The open end of a 200 x 200 mm steel tube with 12 mm outer corner radii has to be closed against coolant mist, chips and fingers. From the tube's centre, four M4 threads are available in its mouth, 84 mm to each side and 55 mm up and down. Cables and sleeves brush past this end, so no screw head may stand out, and the cover may add at most 5 mm to the tube's length. It carries no load beyond a knock. The yearly need is 300.

This is a flat cover with the tube's own outline, 200 mm square with 12 mm corners, so no edge stands over the tube. Laser-cut S235 sheet does it without tooling, and powder coating keeps the coolant off. A sharp cut rim on the outer face would nick the cables and sleeves that brush past, and powder stays thin on such an edge, so the rim is broken by 0.3 mm all round before coating.

The screw heads set the thickness. The 4.8 mm holes give 0.4 mm all round to find the threads, but countersinks 9 mm wide wouldn't: a head 8.96 mm wide would lie only 0.02 mm under the face, and a thread 0.4 mm off would make it ride up the cone and stand out by 0.38 mm. The countersinks are therefore 9.8 mm wide, which keeps the heads under the face over the whole 0.4 mm. Over a 4.8 mm hole they are 2.5 mm deep. In 2 mm sheet they would break through and leave a sharp edge; in 3 mm sheet 0.5 mm of straight hole remains. At 3 mm the cover also stays inside the 5 mm allowed.

The model, in CadQuery:

```python
"""End cap."""

import cadquery as cq

CLEAR = {4: 4.8, 5: 5.5, 6: 6.6, 8: 9, 12: 13}
SINK_D = 9.8  # ISO 10642 M4; the head stays under the face with its thread 0.4 off
EDGE_BREAK = 0.3  # cut edges that a hand or a cable meets
SHEET = 3
TUBE = 200
TUBE_R = 12
TUBE_WALL = 8
LUG = 16
LUG_HOLES = 110
LUG_AT = TUBE / 2 - TUBE_WALL - LUG / 2


cap = (
    cq.Workplane("XY")
    .rect(TUBE, TUBE)
    .extrude(SHEET)
    .edges("|Z")
    .fillet(TUBE_R)
    .faces(">Z")
    .edges()
    .chamfer(EDGE_BREAK)  # the outer face's rim, before coating
    .faces(">Z")
    .workplane(origin=(0, 0, SHEET))
    .rarray(2 * LUG_AT, LUG_HOLES, 2, 2)
    .cskHole(CLEAR[4], SINK_D, 90)
)

result = cap
```
